- Shoe between a steel ball and the flat hardened face, iron or steel, that it slides on, in a hydraulic pump. Eleven in each, 4,400 a year.
- Datum: ball centre. The ball is 16 mm across on a 10 mm neck; the flat face is 15 mm away. The shoe swings 17° on the ball and must pull it as well as push.
- Nine follow an oval of 92 x 96 mm on a swashplate at up to 2,000 rpm, never less than 31.5 mm apart. Each takes 11.1 kN square to the face at 280 bar. Oil at that pressure arrives through the ball.
- A retainer holds these nine down: a plate 4.5 mm thick with 25 mm holes, its pressing face 11 mm from the datum. Each ball wanders about 1.1 mm from its hole's centre.
- Two work on actuators, with up to 14.9 kN, a few millimetres of slow sliding and no oil through the ball.

At 2,000 rpm the shoe can't carry 11.1 kN on bare metal, so it has to float on oil. A 2 mm feed fills a 14.5 mm pocket in the 29 mm sole. The oil carries 28 MPa x π(14.5² - 7.25²) / (2 ln 2) = 10.0 kN. The other 1.1 kN keeps the sole down, so the gap stays small. At 29 mm, neighbouring soles still clear each other by 2.5 mm.

I chose brass because it slides on hardened iron and steel and can take a little cold forming. The shoe is turned with an open collar, which is then swaged over the ball. The lip is 1.4 mm thick at its end and closes to 13.7 mm, so it holds the 16 mm ball but clears the neck at 17°.

A 20 mm body has 2.5 mm of play all round in the retainer's hole, and the 4 mm flange catches its edge. On the actuators the sole bears 14.9 kN / 495 mm² = 30 MPa, at low speed.

CAD program (OpenSCAD, mm):

```openscad
// Slipper. The origin is the middle of the ball, over which the lip is swaged. Nine run on the swashplate, two on the actuators' crowns.

$fn = 96;
eps = 0.01;

SOCKET_R = 8.025;
SLIPPER_D = 29;
SLIPPER_NECK = 20;
SLIPPER_H = 15;
SLIPPER_T = 4;
SLIPPER_LIP = [16.4, -4.2];     // diameter, z
SLIPPER_POCKET = [14.5, 0.6];   // diameter, depth
SLIPPER_WELL = [7, 8.5];        // diameter, z of its end
SLIPPER_FEED = 2;

// The outside: flange, neck and swaged lip.
module body() {
    rotate_extrude()
        polygon([
            [0, SLIPPER_LIP[1]],
            [SLIPPER_LIP[0] / 2, SLIPPER_LIP[1]],
            [SLIPPER_NECK / 2, 0],
            [SLIPPER_NECK / 2, SLIPPER_H - SLIPPER_T],
            [SLIPPER_D / 2, SLIPPER_H - SLIPPER_T],
            [SLIPPER_D / 2, SLIPPER_H],
            [0, SLIPPER_H]
        ]);
}

// The ball's seat, with the well above it.
module socket() {
    sphere(r = SOCKET_R);
    cylinder(d = SLIPPER_WELL[0], h = SLIPPER_WELL[1]);
}

module slipper() {
    difference() {
        body();
        socket();
        translate([0, 0, SLIPPER_H - SLIPPER_POCKET[1]])
            cylinder(d = SLIPPER_POCKET[0], h = SLIPPER_POCKET[1] + eps);
        cylinder(d = SLIPPER_FEED, h = SLIPPER_H + eps);
    }
}

slipper();
```
